A round punch holder slides down into a guide sleeve and must keep its angle there. This part links the two. Radial sizes are from the holder's rim (88.87 mm diameter), heights from the floor of a slot in the holder's underside.

- The slot is 6.37 mm wide and open downwards. At 9.5 mm below the floor it widens to 12.7 mm; the holder's face is at 14.3 mm.
- The slot is free for 31 mm inwards. Solid steel lies above its floor. Its inside corners are not quite sharp.
- The sleeve's keyway is 6.35 mm wide and 3.5 mm deep, open at the top.
- The holder must be at least 9 mm into the sleeve before this part meets the keyway.
- Worst load: 68 N m between holder and sleeve, when a bolt is tightened.
- Oiled; frequent sliding.
- Quantity: 500 a year.

The part is a bar that fills the slot and a nose that runs in the keyway. Sliding wear and close fits lead to O1 tool steel, milled from both ends, hardened to 54 HRC and ground on the flanks.

The bar is 6.36 mm wide, 9.5 mm high and reaches 19 mm in. Two 3.4 mm holes take M3 screws into the slot's floor. Its upper edges are chamfered 0.5 mm to clear the slot's corners.

The nose is 6.33 mm wide and stands 3 mm proud. It ends 5 mm below the floor, which is 9.3 mm above the holder's face, so the bore guides the holder first. Chamfers of 2.5 mm point its lower end into the keyway. It rises 4 mm above the floor for more flank.

Bar and nose stay 0.8 mm clear of the rim, leaving room for 0.75 mm root radii. The load is 68 N m / 46 mm = 1.5 kN, or about 59 MPa on the 25 mm² joining section.

The model, in CadQuery:

```python
"""Guide key. z points out of the holder from its rim, and x down from the slot's floor."""

import cadquery as cq

INCH = 25.4
EDGE = 0.5  # broken edges
LOCATING = 0.02  # play of the ground faces that place the punch
STEP_H = 4.8
SLOT_W, SLOT_H = INCH / 4 + LOCATING, 14.3  # narrow part of the slot, which the bar fills; its floor is 14.3 above the holder's face
KEY_W, KEY_H, KEY_L = SLOT_W - 0.01, SLOT_H - STEP_H, 19
KEY_HOLES = (5, 14)  # from the holder's rim
NOSE_W, NOSE_H, NOSE_PROUD = INCH / 4 - LOCATING, 9, 3  # runs in the sleeve's 1/4 inch keyway
NOSE_RISE, NOSE_LEAD = 4, 2.5  # stands above the slot, so that the holder is well in the sleeve before the point steers it
KEY_CLEAR, KEY_ROOT = 0.8, 0.75  # bar and nose stay clear of the rim, which leaves room for their root radius
KEY_HOLE_D = 3.4


def key_end(section, length):
    """The bar or the nose of the key: a section that rises with a root radius from the rest of the stock."""
    root = cq.Workplane("XY", origin=(0, 0, -KEY_CLEAR))
    stock = root.circle(KEY_L).extrude(-KEY_L)
    end = stock.union(root.placeSketch(section).extrude(length + KEY_CLEAR, combine=False))
    return end.faces("|Z").faces(">Z[1]").edges("not %CIRCLE").fillet(KEY_ROOT)


bar = (
    cq.Sketch()
    .push([(KEY_H / 2, 0)])
    .rect(KEY_H, KEY_W)
    .reset()
    .vertices("<X")
    .chamfer(EDGE)  # clears the corners that the wheel leaves in the slot
)
nose = (
    cq.Sketch()
    .push([(NOSE_H / 2 - NOSE_RISE, 0)])
    .rect(NOSE_H, NOSE_W)
    .reset()
    .vertices(">X")
    .chamfer(NOSE_LEAD)
    .reset()
    .vertices("<X")
    .chamfer(EDGE)
)
holes = (
    cq.Workplane("YZ")
    .pushPoints([(0, -s) for s in KEY_HOLES])
    .circle(KEY_HOLE_D / 2)
    .extrude(2 * KEY_H, both=True)
)
key = (
    key_end(bar, KEY_L)
    .rotate((0, 0, 0), (1, 0, 0), 180)
    .intersect(key_end(nose, NOSE_PROUD))
    .cut(holes)
)

result = key
```
